We need the part that joins an ion source's body to its neck. Heights count forward from its rear face, angles about the axis.

- Neck, behind: 240 mm flange, spigot 207.8 mm across and 3 mm long, eight M6 threads on 224 mm, from 22.5°.
- Six posts, 16 mm square, on 562.8 mm, from 35°. Their feet stand at 12 mm and have M6 threads.
- Shroud: 579 mm inside, slid on from the front. Eight radial M6 screws hold it at 6 mm, from 27.5°.
- Hoist: four M8 swivel rings on 540 mm, from -10°. The source weighs 98 kg.

On a side port, 750 N acts across the axis, 310 mm forward. The space inside the shroud must pump out through this part. The source is near its mass limit, so save weight. It works in vacuum and is baked at 150 °C. Forty a year.

Posts, shroud and hoist rings attach near the edge, so I put the thickness there. The rim is 12 mm thick outside 520 mm; the floor within it is 6 mm. That step removes π/4 × (520² - 208²) × 6 mm³, or 8.5 kg.

The part is 304 stainless, turned on a vertical lathe and then drilled and tapped. It is 578.8 mm across, 0.1 mm clear of the shroud all round, and a 1 mm chamfer leads the shroud on. The radial M6 threads keep 3 mm of rim on either side. The M8 hoist threads run through the full 12 mm, over nine turns.

The 208 mm bore centres the neck's spigot. On a side port the moment is 750 × 0.31 = 233 N·m, so the worst neck screw sees 4 × 233 / (8 × 0.224) = 520 N, which is light for an M6.

Thirty-six 8 mm holes on 440 mm open 1,800 mm² for pumping.

CAD program (CadQuery, mm):

```python
"""Back plate."""

from math import cos, radians, sin
import cadquery as cq


def polar(r, angle):
    return r * cos(radians(angle)), r * sin(radians(angle))


def angles(n, start):
    return [start + 360 * i / n for i in range(n)]


def bolt_circle(d, n, start=0):
    return [polar(d / 2, a) for a in angles(n, start)]


PITCH = {2: 0.4, 3: 0.5, 4: 0.7, 5: 0.8, 6: 1, 8: 1.25}
CLEAR = {2: 2.4, 3: 3.4, 4: 4.5, 5: 5.3, 6: 6.6, 8: 9}
BODY_D = 582
SHEET = 1.5
INSIDE_R = BODY_D / 2 - SHEET
SEAM = 185
RIM_ANGLES = angles(8, SEAM + 22.5)
POST_ANGLES = angles(6, SEAM + 30)
FRONT_SCREWS = bolt_circle(540, 4, -10)
RING_D = 2 * INSIDE_R - 0.2
RIM_TAP = 12
BACK_T, BACK_RIM_T, BACK_RIM_BORE, BACK_VENT, BACK_VENTS = 6, 12, 520, 8, bolt_circle(440, 36)
HOIST_HOLES = FRONT_SCREWS  # M8 threads for swivel hoist rings
POST_W = 16
POST_R = (RING_D - POST_W) / 2
POSTS = [polar(POST_R, a) for a in POST_ANGLES]
NECK_WAIST = 208
NECK_SCREWS = bolt_circle(224, 8, 22.5)


def tapped(body, plane, d, depth):
    """A thread's full diameter to depth, with the core drilled three pitches deeper."""
    return (
        body.copyWorkplane(cq.Workplane(plane))
        .pushPoints([(0, 0)])
        .cboreHole(d - PITCH[d], d, depth, depth + 3 * PITCH[d])
    )


part = (
    cq.Workplane("XZ")
    .polyline([
        (NECK_WAIST / 2, 0),
        (RING_D / 2, 0),
        (RING_D / 2, BACK_RIM_T - 1),
        (RING_D / 2 - 1, BACK_RIM_T),
        (BACK_RIM_BORE / 2, BACK_RIM_T),
        (BACK_RIM_BORE / 2, BACK_T),
        (NECK_WAIST / 2, BACK_T),
    ])
    .close()
    .revolve(360, (0, 0, 0), (0, 1, 0))
    .faces(">Z")
    .workplane(origin=(0, 0, 0))
    .pushPoints(POSTS + NECK_SCREWS)
    .hole(CLEAR[6])
    .pushPoints(BACK_VENTS)
    .hole(BACK_VENT)
    .pushPoints(HOIST_HOLES)
    .hole(8)
)

for a in RIM_ANGLES:
    rim = cq.Plane(
        origin=(*polar(RING_D / 2, a), BACK_RIM_T / 2),
        xDir=(0, 0, 1),
        normal=(*polar(1, a), 0),
    )
    part = tapped(part, rim, 6, RIM_TAP)

result = part
```
